This wall closes the back of a microplate reader's dark chamber and carries the rear end of the stage that moves the plate.

Positions are from the middle of the chamber's floor, seen from the front.

- Tub: sides 271 mm apart, each lined with 3 mm foam to be squeezed to 2 mm. M4 screws come up through the floor 55 mm to each side.
- Roof: underside at 78 mm, M4 screws 115 mm to each side.
- Two guide rods, 8 mm, 122 mm to each side and 17 mm up, held without play.
- Stepper motor on the rear face, 96 mm right, 24 mm up: pilot 22 mm, M3 threads 4.5 mm deep on a 31 mm square.
- Home sensor M5 x 0.5: 55 mm left, 27 mm up.
- Lead grommet, 16 mm: 15 mm left, 11 mm up.
- The carriage stops against the front face.
- A hand on the extended drawer lifts the rods here with 14 N; the motor pushes with up to 35 N.
- 1,000 a year.

Rods, motor and sensor all take their position from this wall, so their bores should be cut in one clamping. I mill it from aluminium 6061-T6 and anodise it black for the dark chamber.

It is 267 x 78 mm, which leaves the foam 2 mm on each side. The lower corners are rounded by 1.5 mm to lead the wall in between the foam strips.

The thickness of 8 mm comes from the M4 threads in the upper and lower edges: they keep 2 mm of metal on either side. The loads of 14 and 35 N are small for such a plate. A set screw from each end of the wall clamps its rod, so the rods cannot shift.

The motor's screws go in from the chamber's side. Their heads lie in 3.5 mm deep counterbores, 0.5 mm below the face, because the carriage stops there. Under the heads 4.5 mm is left, so an 8 mm screw enters the motor's thread by 3.5 mm.

CAD program (CadQuery, mm):

```python
"""Rear wall."""

import cadquery as cq

PITCH = {2: 0.4, 2.5: 0.45, 3: 0.5, 4: 0.7}
CLEAR = {2: 2.4, 2.5: 2.9, 3: 3.4, 4: 4.5}
BOTTOM = 18
SHEET = 1.5
UNDER = BOTTOM + SHEET
FLOOR = UNDER + SHEET
INNER_W = 267
WALL_T = 8
DECK_Z = 99
WALL_FOOT_XS, WALL_HEAD_XS = (-55, 55), (-115, 115)
WALL_DUCT = (-15, 32)
GUIDE_X = 122
GUIDE_Z = 38
GUIDE_D = 8
Y_SCREW = (96, 45)
Y_SENSOR = (-55, 48)
NEMA = {8: (20, 16, 15, 2), 11: (28, 23, 22, 2.5), 17: (42, 31, 22, 3)}  # side, hole pitch, pilot, screw


def tapped(wall, plane, d, depth, points):
    """Blind threads, drilled two pitches deeper."""
    return (
        wall.copyWorkplane(plane)
        .pushPoints(points)
        .cboreHole(d - PITCH[d], d, depth, depth + 2 * PITCH[d])
    )


def chamber_wall():
    """A wall lying flat: x across, y up from the bench, z from its back to its front."""
    wall = (
        cq.Workplane("XY", origin=(0, FLOOR, 0))
        .box(INNER_W, DECK_Z - FLOOR, WALL_T, centered=(True, False, False))
        .edges("|Z and <Y")
        .fillet(1.5)  # the round corners lead it in between the side seals
        .copyWorkplane(cq.Workplane("XY", origin=(0, 0, WALL_T)))
        .pushPoints([(x, GUIDE_Z) for x in (-GUIDE_X, GUIDE_X)])
        .hole(GUIDE_D)
    )
    foot = cq.Workplane("XZ", origin=(0, FLOOR, WALL_T / 2))
    head = cq.Workplane("ZX", origin=(0, DECK_Z, WALL_T / 2))
    wall = tapped(wall, foot, 4, 8, [(x, 0) for x in WALL_FOOT_XS])
    return tapped(wall, head, 4, 8, [(0, x) for x in WALL_HEAD_XS])


_, pitch, pilot, screw = NEMA[17]
front = cq.Workplane("XY", origin=(0, 0, WALL_T))
result = (
    chamber_wall()
    .copyWorkplane(front)
    .pushPoints([Y_SCREW])
    .hole(pilot + 0.1)
    .copyWorkplane(cq.Workplane("XY", origin=(*Y_SCREW, WALL_T)))
    .rarray(pitch, pitch, 2, 2)
    .cboreHole(CLEAR[screw], 6, 3.5)
    .copyWorkplane(front)
    .pushPoints([Y_SENSOR])
    .hole(5)
    .copyWorkplane(front)
    .pushPoints([WALL_DUCT])
    .hole(16)
)
for x in (-GUIDE_X, INNER_W / 2):
    result = (
        result.copyWorkplane(cq.Workplane("YZ", origin=(x, 0, 0)))
        .pushPoints([(GUIDE_Z, WALL_T / 2)])
        .hole(4, INNER_W / 2 - GUIDE_X)
    )
```
